Each latch of a hard suitcase lies in a recess in the front wall, and this panel closes the back of that recess against rain and contents; two a case make 60,000 a year. Measured from the latch's centre line, down from the lid seam and inward from the wall's outer face, the 2.5 mm PC-ABS wall starts at 14.5 mm and leans in by 1 degree, and its window, at the wall's back, is 62 mm wide down to 26.7 mm and 59 mm wide below, and ends at 55.3 mm. The recess is 63 mm wide at the face, ends at 58 mm and is 7 mm deep, where a 1.4 mm aluminium band lies on the panel down to 26.5 mm and two M3 latch screws pass at x = ±7.5, 20.5 mm down, pulled by 71 N that the band can carry, while the contents begin 13 mm in.

The panel has to bond to a PC-ABS wall, so I mould it in PC-ABS too and cement it from inside. A flange reaches about 10 mm past the window at both sides and at the far end, and 8 mm beside the aluminium band, where the window is wider. Its front leans with the wall, so the joint lies flat.

The recess's sides slope at 45 degrees and its floor edges are rounded. The panel is a shallow dish that leaves a plain two-part tool, with no slides.

The wall is 2.4 mm, and its back lies 9.4 mm in, clear of the contents. Cement alone shouldn't hold a latch. The two screws clamp the panel's floor against the aluminium band, which takes the 71 N. Their holes are 4.5 mm, so an M3 screw finds the band's holes even when the panel is cemented 0.7 mm out of place.

The model, in CadQuery:

```python
"""Tub pocket, upside down: x from the latch's centre line, y inward from the wall's outer face, z down from the lid seam."""

import math
import cadquery as cq

WIDTH, DEPTH = 450, 230
FLOOR = 57
SEAM = 278
TUB_HIGH = SEAM - FLOOR
WALL = 2.5
POCKET_WALL = 2.4
DRAFT = 1
M4_HOLE = 4.5
POCKET_HALF = 31.5
POCKET_DEEP = 7
TUB_POCKET = 58
RIM = 14.5
ROW = 20.5
LATCH_HOLES = 7.5
SIDES = (-1, 1)


def block(half, z0, z1, y0, y1, r, taper=DRAFT):
    """A rounded block from y0 to y1, narrowing by its draft."""
    profile = cq.Sketch().rect(z1 - z0, 2 * half).vertices().fillet(r)
    return (
        cq.Workplane("ZX", origin=(0, y0, (z0 + z1) / 2))
        .placeSketch(profile)
        .extrude(y1 - y0, taper=taper)
    )


def pocket(long, grow=0):
    """The room for a latch, sunk into the front wall."""
    wide = 2 + grow * math.sqrt(2)
    return (
        block(POCKET_HALF + wide, -20, long + wide, -2, POCKET_DEEP + grow, r=12 + wide, taper=45)
        .faces(">Y")
        .edges()
        .fillet(4 + grow)
    )


long = TUB_POCKET

envelope = (
    cq.Workplane("XY", origin=(0, DEPTH / 2, RIM))
    .rect(WIDTH - 2 * WALL, DEPTH - 2 * WALL)
    .extrude(TUB_HIGH - WALL - RIM, taper=DRAFT)
)

holes = (
    cq.Workplane("ZX", origin=(0, 0, ROW))
    .pushPoints([(0, s * LATCH_HOLES) for s in SIDES])
    .circle(M4_HOLE / 2)
    .extrude(12)
)

# The floor of a latch pocket is moulded apart, since a core without lifters can't draw past it
# Its flange is cemented flat behind the window, and the latch's screws clamp it to the aluminium band, which takes their load
result = (
    block(POCKET_HALF + 8, -10, long + 8, 2, 5.2, r=20)
    .union(pocket(long, POCKET_WALL))
    .intersect(envelope)
    .cut(pocket(long))
    .cut(holes)
)
```
